This part closes the gap between a prosthetic thumb and the soft skin of the palm, and keeps dirt out of the thumb's drive. Measures start at the upright axis on which the thumb swings, with heights from the wrist.
- Palm side: a soft spigot, 28.3 mm wide and 37.3 mm high, with its foot 3.65 mm up, stands 2.5 mm out from a plane 8.6 mm in front of the axis.
- On the side to which the thumb swings, the spigot is cut away from 6.5 to 40.5 mm high, and the skin behind it is open. A rebate about 1 mm deep and 2.5 mm wide edges the opening. It reaches 13.6 mm behind that plane, over the same height.
- Thumb side: a groove, 2 mm wide and 1.2 mm deep, round a body of about 22 x 22 mm. Its centre is 39.5 mm forward and 37.2 mm high, leaning 31° forward.
- The thumb swings 68° one way and 9° the other by hand, and bends 26° by a small motor. The part must hardly resist either.
- The thumb's end must come off for service.
- -5 to 45 °C, sweat.
- 300 a year.

The thumb swings far and its motor is small, so the sleeve has to unfold more than it stretches. Silicone stays soft in the cold and withstands sweat. It is pressed 1 mm thick round a core, with a slide in the mould.

Four pleats run round it, 1.6 mm deep on the flanks and 0.4 mm above and below. Three of them carry a crease 1 mm wide on the side away from the swing, up to 5.2 mm deep at the root. These open as the thumb swings out and draws that side long.

On the other side the wall would bunch against a seam at the root. There a flap closes the palm's opening and runs back into its rebate, so the bonded edge lies behind everything that moves. The flap's edge laps the rebate by 2.5 mm for bonding, and the rest of the root laps the spigot by as much.

The thumb end is a bead, not a bond. It is moulded 0.6 mm tighter than its groove all round, about 6% of stretch, so it holds and can still be peeled off.

The model, in CadQuery:

```python
"""Thumb gaiter. The gaiter's sleeve round the thumb's base. Its creases unfold as the thumb swings, and its flap goes slack; a moulding of its own"""

import cadquery as cq
import math

PALM_ROWS = [(4.7, -23.5, 23, -20.8, 21, (2.4, 2.3), 1), (10, -27.3, 26.5, -20.6, 21.2, (2.6, 2.6), 1), (19, -32, 29.6, -19.5, 21.4, (3.3, 3.2), 1),
             (32, -35, 31, -16.5, 21.6, (3.2, 4.4), 1), (46, -37.4, 31, -14.3, 21.6, (3.1, 5), 1), (59, -39.5, 30.8, -13.5, 21.2, (3.3, 5), 1),
             (70, -40.6, 30.6, -13.2, 19, (3.9, 5), 1), (82, -41, 30.5, -13, 14.5, (4.8, 5), 1)]
FOLDS = [(21.5, 2, 47.5, -4.5, 3), (18.3, 1.5, 44.5, -8.5, 2.8)]  # round the thumb: half width, z from and to, front, edge radius
FOLD_FLOOR = 6.5
SWING_AT = (9.5, -12)
SWING_REST = 11
THUMB_PIVOT = (-19, 20)
THUMB_LEAN = 31
THUMB_ARM = 10
THUMB_ROWS = [(7.5, -10.6, 10.6, -8.3, 14, (3.6, 3.2), 1.5), (24, -11, 11, -9.8, 12.4, 2.3, 1.5), (36, -10.5, 10.5, -10, 11.4, 2.3, 1.5),
              (47, -9.3, 9.3, -7.6, 10.5, 2.5, 1.5), (57, -8.9, 8.9, -7.1, 10, 2.8, 1.5), (70, -8.8, 8.8, -6.8, 9.6, 3, 1.5)]
BOOT_ROWS = [((-8.6, 2.6), (-8.6, 42), 15.2), ((-17.5, 1.9), (-14.4, 41.5), 16.2), ((-25, 4), (-17.8, 40.6), 16.1), ((-35, 9.6), (-21.8, 40), 15.5),
             ((-44.2, 19), (-25.3, 41.2), 14.6), ((-50.1, 30.5), (-28.6, 43.4), 12.4)]
BOOT_WALL, BOOT_LAP = 1, 2.5
PLEATS, PLEAT_DEPTHS = 4, (1.6, 0.4)  # on the flanks, and above and below
CREASES, CREASE_WIDTH = [(5.2, 0.6, 1.2, 2.5), (3, 0.6, -2, 2.2), (1.4, 0.6, -1, 1.4)], 1
FLAP = [(-16, FOLD_FLOOR), (2.5, FOLD_FLOOR), (5, 27), (5, 34), (1.7, 40.5), (-16, 40.5)]  # side view of its seam on the side to which the thumb swings
CUFF_Z, CUFF_OUT, CUFF_IN, CUFF_STRETCH = (24.4, 26.2), 2, 1.2, 0.6  # a bead, stretched 6% into a groove round the shells
UPRIGHT = cq.Location(cq.Plane((0, 0, 0), (0, 0, 1), (0, 1, 0)))


def polar(radius, angle):
    """y, z of a point that leans from z toward the palm."""
    return -radius * math.sin(math.radians(angle)), radius * math.cos(math.radians(angle))


SWING = cq.Location((*SWING_AT, 0), (0, 0, 1), SWING_REST)
LEANING = cq.Location((0, *THUMB_PIVOT), (1, 0, 0), THUMB_LEAN) * cq.Location((0, -THUMB_ARM, 0))


def section(x, y0, y1, z0, z1, n, mid):
    """The outline across X at x: y0 to y1 wide at height mid, z0 to z1 high. n: 2 an ellipse, 6 nearly square; (above, below) if they differ."""
    y, half, edges = (y0 + y1) / 2, (y1 - y0) / 2, []
    for high, power in zip((z1 - mid, z0 - mid), n if isinstance(n, tuple) else (n, n)):
        turns = [k * math.pi / 400 for k in range(401)]
        rise = [abs(math.sin(t)) ** (2 / power) if 0 < k < 400 else 0 for k, t in enumerate(turns)]
        fine = [(x, y + half * math.copysign(abs(math.cos(t)) ** (2 / power), math.cos(t)), mid + high * r) for t, r in zip(turns, rise)]
        run = [0]
        for a, b in zip(fine, fine[1:]):
            run.append(run[-1] + math.dist(a, b))
        between, i = [], 0
        for k in range(1, 12):
            s = run[-1] * k / 12
            while run[i + 1] <= s:
                i += 1
            a, b = cq.Vector(*fine[i]), cq.Vector(*fine[i + 1])
            between.append(a + (b - a) * ((s - run[i]) / (run[i + 1] - run[i])))
        ways = [cq.Vector(0, 0, math.copysign(run[-1] / 12, way * high)) for way in (1, -1)]
        points = [cq.Vector(*fine[0]), *between, cq.Vector(*fine[-1])]
        edges.append(cq.Edge.makeSpline(points, tangents=ways, parameters=list(range(13)), scale=False))
    return cq.Wire.assembleEdges(edges)


def rounded(row, depth):
    """Rows that close an end over depth, flat with an edge of that radius."""
    x, y0, y1, z0, z1, n, mid = row
    out = []
    for f in (0.12, 0.2, 0.3, 0.4, 0.5, 0.6, 0.7, 0.8, 0.87, 0.93, 0.97, 0.99, 1):
        edge = depth * (1 - f)
        out.append((x + depth * (1 - math.sqrt(1 - f * f)), y0 + edge, y1 - edge, z0 + edge, z1 - edge, n, mid))
    return out


def even(rows, count=22):
    """Rows at even steps, on curves that pass through the given ones and never overshoot them."""
    flat = [(*r[:5], *(r[5] if isinstance(r[5], tuple) else (r[5], r[5])), r[6]) for r in rows]
    steps = [math.hypot(b[0] - a[0], max(abs(v - u) for u, v in zip(a[1:5], b[1:5]))) for a, b in zip(flat, flat[1:])]
    rates = [[(v - u) / h for u, v in zip(a, b)] for a, b, h in zip(flat, flat[1:], steps)]
    slopes = [rates[0], *([2 * p * q / (p + q) if p * q > 0 else 0 for p, q in zip(a, b)] for a, b in zip(rates, rates[1:])), rates[-1]]
    out = []
    for i in range(count):
        s, k = i * sum(steps) / (count - 1), 0
        while k < len(steps) - 1 and s > steps[k]:
            s, k = s - steps[k], k + 1
        t, h = s / steps[k], steps[k]
        r = [(1 + 2 * t) * (1 - t) ** 2 * a + t * (1 - t) ** 2 * h * p + t * t * (3 - 2 * t) * b + t * t * (t - 1) * h * q
             for a, b, p, q in zip(flat[k], flat[k + 1], slopes[k], slopes[k + 1])]
        out.append((*r[:5], (r[5], r[6]), r[7]))
    return out


def body(rows, wall=0, edge=0, at=UPRIGHT):
    """A smooth solid through rows. edge: the radius that closes its start. With wall: the room inside, which runs 1 past an open end."""
    if wall:
        near = [(rows[max(k - 1, 0)], rows[min(k + 1, len(rows) - 1)]) for k in range(len(rows))]
        rows = [(r[0], *(r[i] + wall * math.hypot(1, (b[i] - a[i]) / (b[0] - a[0])) * (1 if i % 2 else -1) for i in range(1, 5)), *r[5:]) for r, (a, b) in zip(rows, near)]
    past = 1 if wall else 0
    first, *between, last = rows
    if edge:
        start = rounded((first[0] + wall, *first[1:]), max(edge - wall, 1))
    else:
        start = [(first[0] - past, *first[1:])]
    rows = [*start, *between, (last[0] + past, *last[1:])]
    return cq.Solid.makeLoft([section(*r).moved(at) for r in even(rows)])


def fold(half, z0, z1, face, radius, wall=0):
    """A cushion round the thumb's root, which sinks into the palm behind it."""
    mid = (z0 + z1) / 2
    rows = [(face, -half, half, z0, z1, 2.3, mid), (face + radius + 1.5, -half, half, z0, z1, 2.3, mid), (13, 6 - half, half - 4, z0 + 8, z1 - 3, 2.2, mid)]
    return body(rows, wall, edge=radius, at=SWING * cq.Location((0, 0, 0), (0, 0, 1), 90))


def mound(wall=0):
    """The palm and its cushions, less a wall."""
    return [body(PALM_ROWS, wall), *(fold(*cushion, wall) for cushion in FOLDS)]


def flap_room(more=0):
    """Where the skin belongs to the thumb gaiter, so that the seam lies behind all that swings."""
    rim = cq.Workplane("YZ").polyline(FLAP).close()
    if more:
        rim = rim.offset2D(more, "intersection")
    return rim.extrude(30).edges("|X").fillet(BOOT_LAP + 1 + more).val().moved(SWING)


def cuff(depth):
    """The ring round the thumb's body in which its gaiter ends."""
    _, x0, x1, y0, y1, n, mid = THUMB_ROWS[1]
    outer, inner = (section(CUFF_Z[0], x0 - out, x1 + out, y0 - out, y1 + out, n, mid).moved(UPRIGHT) for out in (CUFF_OUT, -depth))
    return cq.Solid.extrudeLinear(outer, [inner], cq.Vector(0, 0, CUFF_Z[1] - CUFF_Z[0]))


def boot_place(low, high):
    """The plane of one section of the thumb gaiter: X along the thumb, Z from the lower to the upper point."""
    low, high = cq.Vector(0, *low), cq.Vector(0, *high)
    return cq.Plane((low + high) * 0.5, cq.Vector(1, 0, 0).cross(high - low), high - low)


def boot_ring(step, wall=0, depths=(0, 0, 0, 0), ahead=0):
    """The thumb gaiter's outline after so many quarters of a pleat, less a wall, and less depths on its four sides."""
    (root, z0), (_, z1), wide = BOOT_ROWS[0]
    rows = [((root - BOOT_LAP, z0), (root - BOOT_LAP, z1), wide), *BOOT_ROWS[1:]]
    (*low, half), (*high, _) = (cq.Edge.makeSpline([cq.Vector(*row[k], row[2]) for row in rows]).positionAt(step / 4 / PLEATS).toTuple() for k in (0, 1))
    flank, crest = (depth * (0, 0.5, 1, 0.5)[step % 4] for depth in PLEAT_DEPTHS)
    half, tall = half - wall - flank, math.dist(low, high) / 2 - wall - crest
    ring = section(ahead, depths[0] - half, half - depths[1], depths[2] - tall, tall - depths[3], 2.3, 0)
    return ring.moved(cq.Location(boot_place(low, high)))


def crease(pleat, wall=0):
    """The round-bottomed gap of a fold that lies shut while the thumb is opposed, grown by a wall."""
    step, radius = 4 * pleat + 2, CREASE_WIDTH / 2 + wall
    root = [boot_ring(step, deep - CREASE_WIDTH / 2, CREASES[pleat], -ahead) for ahead, deep in (polar(radius, a) for a in range(-90, 91, 45))]
    return cq.Solid.makeLoft([boot_ring(step, -4, ahead=s * 0.98 * radius) for s in (-1, 1)]).cut(cq.Solid.makeLoft(root))


def boot_skin(wall=0, past=0):
    """Pleated and creased between a plain lap at the root and the cuff."""
    wires = [boot_ring(step, wall) for step in range(4 * PLEATS + 1)]
    skin = (
        cq.Workplane(obj=cq.Solid.makeLoft(wires))
        .cut(cq.Workplane().newObject([crease(pleat, wall) for pleat in range(len(CREASES))]))
        .union(cq.Solid.extrudeLinear(wires[0], [], cq.Vector(0, BOOT_LAP + BOOT_WALL / 2 + 4 * past, 0)))
    )
    if past:
        skin = skin.union(cq.Solid.extrudeLinear(wires[-1], [], boot_place(*BOOT_ROWS[-1][:2]).xDir * past))
    return skin


def behind_boot():
    """All that lies behind the sleeve's root, but for the room of its flap."""
    return (
        cq.Workplane("XY", origin=(-25, BOOT_ROWS[0][0][0], -5))
        .box(50, 25, 60, centered=False)
        .cut(flap_room().moved(SWING.inverse))
    )


skins = [skin.intersect(flap_room()).moved(SWING.inverse) for skin in mound()]
rooms = [room.intersect(flap_room(1)).moved(SWING.inverse) for room in mound(BOOT_WALL)]

result = (
    cq.Workplane()
    .newObject(skins)
    .combine()
    .union(boot_skin().cut(behind_boot()))
    .cut(cq.Workplane().newObject(rooms))
    .cut(boot_skin(BOOT_WALL, 0.3))
    .union(cuff(CUFF_IN + CUFF_STRETCH).moved(LEANING))
)
```
